- Keeps a wheel axle from sliding endwise in its bearings.
- The axle is cross-shaped, 4.8 mm across with 1.85 mm ribs. In two of the places it reaches only 4.8 mm into the piece.
- The piece turns with the axle. Five of them run against the face of a bearing, which has a 6.2 mm counterbore round its hole; two stop on a hub that turns with the axle.
- Datum: the bearing's face. The piece may take up 8 mm along the axle.
- Load: a side push of up to 10 N, the robot's weight limit.
- A child slides it on and off with the fingers and no tool.
- Seven in each robot, 700,000 a year.

To stop on the bearing's face, the bush must be wider than the 6.2 mm counterbore. I make it 7.4 mm across, which leaves a ring 0.6 mm wide to run on. It is 7.8 mm long.

Friction alone holds it. The cross hole is 4.75 mm with 1.79 mm slots, slightly tighter than the axle. ABS suits this because it moulds close to size and grips acetal or nylon without a screw. Where the axle reaches only 4.8 mm in, 1 mm of that lies in the flare of the hole's mouth, so 3.8 mm grips. Whether 3.8 mm holds 10 N is to be tested.

Between two 1.2 mm flanges the waist drops to 6.7 mm, so a fingernail can pull behind a flange. The wall over the cross is still about 1 mm there. The hole flares over its last millimetre at both ends, so the axle finds its way in from either side.

The part in CadQuery (millimetres):

```python
"""Bush, its middle at the origin and the axle along z; the end face that meets the bearing is at z = 3.9 or -3.9."""

import math
import cadquery as cq

BEAM_W = 7.4
BEAM_H = 7.8
CROSS, CROSS_RIB = 4.75, 1.79  # its hole, a friction fit
BUSH_WAIST, BUSH_FLANGE = 6.7, 1.2


def turned(points):
    """A solid turned about z from (radius, z) points."""
    return cq.Workplane("XZ").polyline(points).close().revolve(360, (0, 0, 0), (0, 1, 0))


def axle_hole(height=BEAM_H):
    """The room of a cross hole with a lead-in at both ends, about z = 0."""
    h = height / 2
    top = h + 0.2
    flare = 1.2 * math.tan(math.radians(10))

    def side(w):
        return [(w + flare, -top), (w, 1 - h), (w, h - 1), (w + flare, top)]

    right = side(CROSS_RIB / 2)
    rib = right + [(-x, z) for x, z in reversed(right)]
    length = (CROSS + 1) / 2
    ribs = (
        cq.Workplane("YZ").polyline(rib).close().extrude(length, both=True)
        .union(cq.Workplane("XZ").polyline(rib).close().extrude(length, both=True))
    )
    return ribs.intersect(turned([(0, -top)] + side(CROSS / 2) + [(0, top)]))


height = BEAM_H

h, r, waist = height / 2, BEAM_W / 2, BUSH_WAIST / 2
result = turned([
    (0, -h), (r, -h), (r, BUSH_FLANGE - h), (waist, BUSH_FLANGE - h + 0.4),
    (waist, h - BUSH_FLANGE - 0.4), (r, h - BUSH_FLANGE), (r, h), (0, h),
]).cut(axle_hole(height))
```
